- Backs the chest pad of a child's stander and carries two side wings that the child's belt pulls on.
- Datum: the middle of the face toward the child.
- Each wing has two M6 studs, 62 mm apart in height. It must slide from 33 to 102 mm off centre on its side and clamp anywhere between.
- Two welded legs, 3 mm thick and 24 mm high, meet the far face with their outer sides 21.7 mm off centre.
- A 25 mm square post stands behind, its near face 21.5 mm from the datum face. It ends 25.5 mm above centre.
- A flat pad, 74 mm wide and 100 mm high, sticks to the middle.
- Pull: 270 N square to the plate, shared by the wings; it acts 26 mm outside each wing's studs.
- One per stander, 60 a year.

With the wings fully out, each pulls with 135 N some 106 mm outside its leg: 14.3 N m. A flat 3 mm plate, less its slots, would see 14,300 / 132 mm³ = 108 MPa. That is safe in S235, but the plate would feel springy. One 18 mm flange along the top, bent away from the child, raises the section's second moment from about 200 to 4,150 mm⁴. It lies above the post's end, so it cannot touch it.

The plate is 228 mm wide and 101 mm high. This leaves 9 mm of metal outside the slots and backs the whole pad.

Four slots, 6.6 mm wide and 31 mm above and below centre, guide the studs. They begin 30 mm off centre, clear of the legs' welds.

Laser cutting makes outline and slots together, and one bend finishes the shape. No tool is needed, and S235 welds readily to the legs.

The plate's four free corners, two at the lower edge and two on the flange, are rounded by 5 mm in the laser's outline, and all edges are deburred before bending. With the wings in, these corners stand bare beside the child's arms, and square ones could cut.

CAD program (CadQuery, mm):

```python
"""Chest plate. Origin: on the far face, midway between the slots, 3 mm behind the brief's datum face; x points to the child, z up."""

import cadquery as cq

SUPPORT_T = 3
SUPPORT_W = 228
SUPPORT_H = 100
FREE_CORNER = 5
WING_SLOT = (33, 102)
WING_PITCH = 62
CLEAR = {3: 3.4, 4: 4.5, 5: 5.5, 6: 6.6, 8: 9}


def wing_slots(inner, outer, width):
    return (
        cq.Workplane("YZ")
        .rarray(inner + outer, WING_PITCH, 2, 2)
        .slot2D(outer - inner - 0.6 + width, width)
        .extrude(20, both=True)
    )


top = SUPPORT_H / 2 + 1
bend = 2 * SUPPORT_T  # outer radius; the inner one is SUPPORT_T
plate = (
    cq.Workplane("XZ")
    .moveTo(SUPPORT_T, -SUPPORT_H / 2)
    .lineTo(SUPPORT_T, top - bend)
    .tangentArcPoint((SUPPORT_T - bend, top), relative=False)
    .lineTo(-15, top)
    .lineTo(-15, top - SUPPORT_T)
    .lineTo(SUPPORT_T - bend, top - SUPPORT_T)
    .tangentArcPoint((0, top - bend), relative=False)
    .lineTo(0, -SUPPORT_H / 2)
    .close()
    .extrude(SUPPORT_W / 2, both=True)
    .cut(wing_slots(*WING_SLOT, CLEAR[6]))
    .edges("(|X and <Z) or (|Z and <X)")
    .fillet(FREE_CORNER)  # they stand bare beside the child's arms; all edges are deburred too
)

result = plate
```
